Bare iron surrounds the coils in a 220 V motor's stator, and this part insulates one slot.

- Slot, measured from the shaft axis: floor at radius 73.5 mm, inner end at 52 mm. It is 24.9 mm wide at the floor and 13.4 mm at the inner end, with 0.8 mm corner radii. A mouth 3.6 mm wide, in the middle of the inner end, must stay open for the winding needle.
- The core is 180 mm long. Beyond each end the wire turns over a saddle 7 mm high with a 3 mm edge radius.
- After winding, a flat strip 12 mm wide and 1 mm thick closes the mouth from inside. No wire may see iron past it.
- Wire must stay at least 3 mm from iron along any surface.
- Copper space is scarce.
- Up to 130 °C; varnished after winding.
- Twelve a motor, 36,000 a year.

Polyester film of 0.2 mm insulates 220 V while taking little room from the copper, and it suits 130 °C. It is cut as a plain strip on a steel-rule die and folded hot over a form to the slot's shape. A moulded liner would need far thicker walls.

The folded film stands 0.15 mm off the slot's walls so that it slides in, and varnish later fills this play. It covers the floor and both flanks, then folds in under the tooth tips and stops at the 3.6 mm mouth. The closing strip overlaps each of these flaps by about 4 mm, so the path from wire to iron is long there too.

At 188 mm the liner stands 4 mm out of the core at each end, more than the 3 mm asked. It ends where the saddle's round begins, 7 − 3 = 4 mm out, so the turning wire doesn't crease it.

CAD program (build123d, mm):

```python
"""Slot liner. Film folded to the slot's walls and in under the tooth tips, where the wedge laps it; varnish fills its play."""

import math
from build123d import *

CORE_L = 180
STATOR_BORE = 100
TEETH, TOOTH_W, SLOT_FLOOR, TIP_AT, SLOT_OPENING, SLOT_R = 12, 14, 73.5, 52, 3.6, 0.8
LINER_T = 0.2
LINER_PLAY = 0.15
LINER_OVER = 4
LINER_L = CORE_L + 2 * LINER_OVER
HALF_PITCH = math.radians(180 / TEETH)


def slot_half_width(y):
    """The teeth have parallel flanks, so the slot between them widens outward."""
    return y * math.tan(HALF_PITCH) - TOOTH_W / 2 / math.cos(HALF_PITCH)


def slot_corners():
    """One slot about the y axis, from its mouth round and back: (x, y) or (x, y, radius)."""
    side = [(SLOT_OPENING / 2, STATOR_BORE / 2 - 2), (SLOT_OPENING / 2, TIP_AT), (slot_half_width(TIP_AT), TIP_AT, SLOT_R),
            (slot_half_width(SLOT_FLOOR), SLOT_FLOOR, SLOT_R)]
    return [*side, *[(-p[0], *p[1:]) for p in reversed(side)]]


def rounded_polygon(corners):
    with BuildSketch() as shape:
        Polygon(*[p[:2] for p in corners], align=None)
        for x, y, radius in (p for p in corners if len(p) == 3):
            fillet(shape.vertices().sort_by_distance((x, y, 0))[0], radius)
    return shape.sketch


with BuildPart() as liner:
    with BuildSketch():
        slot = rounded_polygon(slot_corners()[2:-2])
        offset(slot, -LINER_PLAY, mode=Mode.ADD)
        offset(slot, -LINER_PLAY - LINER_T, mode=Mode.SUBTRACT)
        with Locations((0, TIP_AT)):
            Rectangle(SLOT_OPENING, 4, mode=Mode.SUBTRACT)
    extrude(amount=LINER_L)

result = liner.part
```
